Two M6 screws, one 64 mm below the other, hold a floor-standing panel to its stand at this corner. They come in from the back through a return flange of 1 mm steel, which is too weak for them. Add a part inside the housing that takes their threads and leads the pull into the side wall.

Datum: the upper screw's axis, on the flange's inner face. The side wall's inner face is 13 mm outboard, and the flange ends 7 mm inboard. The housing is 62 mm deep here. Ten vent slots pierce the side wall, each 5 high and 8 apart, centred 25 mm below the datum. They run from 11 to 51 mm deep and must stay largely open.

A push on the panel pulls either screw with up to 600 N. 1,000 a year, dry rooms.

Over a 30 mm strip, 600 N at 13 mm from the wall would bend the bare flange at 1,560 MPa. A 3 mm steel angle shortens the lever to 10 mm and brings that to about 130 MPa, under S235's yield. It is cut flat, folded once and spot-welded to flange and wall.

One leg is 20 mm wide and covers the flange. The other runs 54 mm down the side wall, to spread the pull. The angle is 100 mm long, so both screws lie at least 11 mm inside its ends. Two 8 mm holes take the pilots of M6 weld nuts. Their edges lie only 3 mm from the start of the bend, where 3 mm sheet wants about 6 mm, and the fold would pull them out of round. So they are cut 4 mm wide in the flat, which leaves 5 mm to the bend, and drilled out to 8 mm after the fold; the drill takes away what little the fold still pulls. The model shows the folded part, with the holes at their finished 8 mm.

The deep leg covers the vents, so it repeats them: ten rows of two slots, 14 x 5 each. Two short slots a row, with 8 mm of steel between them, keep the leg in one piece where a single long slot would leave 3 mm bars 40 mm long.

The part in FreeCAD (millimetres):

```python
"""Right mount."""

import FreeCAD as App
import Part
from FreeCAD import Vector

HEIGHT = 1890
WIDTH = 505
DEPTH = 65
SHEET = 1
SIDE_RETURN = 21
WELD_NUTS = {6: (11, 5, 8), 8: (14, 6.5, 10.5), 10: (17, 8, 12.5)}  # DIN 929: across flats, height, pilot hole
VENT_W = 5
VENT_PITCH = 8
VENT_SLOTS = 10
VENT_GROUP = 124
VENTS = [k * VENT_GROUP for k in range(-7, 8) if k not in (0, 4)]
MOUNT_X, KNOB_Z = 238.5, 102  # axis of the star knobs, which are the upper screws, from the panel's middle and bottom
BOLT_DROP = 64  # a bolt under each knob keeps the panel from rocking
MOUNT_Y = KNOB_Z - HEIGHT / 2
MOUNT_W, MOUNT_D, MOUNT_L, MOUNT_T = SIDE_RETURN - SHEET, 54, 100, 3  # angle inside each lower corner
MOUNT_SLOT, MOUNT_SLOT_PITCH = (14, VENT_W), 22
MOUNT_SIDE, MOUNT_OFFSET, MOUNT_VENT = WIDTH / 2 - SHEET - MOUNT_X, VENTS[0] - MOUNT_Y, (DEPTH - 3 * SHEET) / 2  # from the upper screw's axis, on the flange's inner face


def nearest_edge(shape, point):
    return min(shape.Edges, key=lambda edge: edge.CenterOfMass.distanceToPoint(point))


profile = [
    (MOUNT_SIDE - MOUNT_W, 0),
    (MOUNT_SIDE, 0),
    (MOUNT_SIDE, MOUNT_D),
    (MOUNT_SIDE - MOUNT_T, MOUNT_D),
    (MOUNT_SIDE - MOUNT_T, MOUNT_T),
    (MOUNT_SIDE - MOUNT_W, MOUNT_T),
]
points = [Vector(x, MOUNT_OFFSET + MOUNT_L / 2, z) for x, z in profile]
mount = Part.Face(Part.makePolygon(points + points[:1])).extrude(Vector(0, -MOUNT_L, 0))
inner = nearest_edge(mount, Vector(MOUNT_SIDE - MOUNT_T, MOUNT_OFFSET, MOUNT_T))
mount = mount.makeFillet(MOUNT_T, [inner])
outer = nearest_edge(mount, Vector(MOUNT_SIDE, MOUNT_OFFSET, 0))
mount = mount.makeFillet(2 * MOUNT_T, [outer])

length, width = MOUNT_SLOT
r = width / 2
s = (length - width) / 2
outline = [
    Part.Arc(Vector(0, r, s), Vector(0, 0, s + r), Vector(0, -r, s)),
    Part.LineSegment(Vector(0, -r, s), Vector(0, -r, -s)),
    Part.Arc(Vector(0, -r, -s), Vector(0, 0, -s - r), Vector(0, r, -s)),
    Part.LineSegment(Vector(0, r, -s), Vector(0, r, s)),
]
slot = Part.Face(Part.Wire([curve.toShape() for curve in outline])).extrude(Vector(MOUNT_SIDE, 0, 0))
slots = [
    slot.translated(Vector(
        0,
        MOUNT_OFFSET + (i - (VENT_SLOTS - 1) / 2) * VENT_PITCH,
        MOUNT_VENT + side * MOUNT_SLOT_PITCH / 2,
    ))
    for i in range(VENT_SLOTS)
    for side in (-1, 1)
]
holes = [  # as finished: cut 4 wide in the flat, and drilled out after the fold
    Part.makeCylinder(WELD_NUTS[6][2] / 2, MOUNT_T + 1, Vector(0, y, 0))
    for y in (0, -BOLT_DROP)
]

result = mount.cut(slots + holes)
Part.show(result)
```
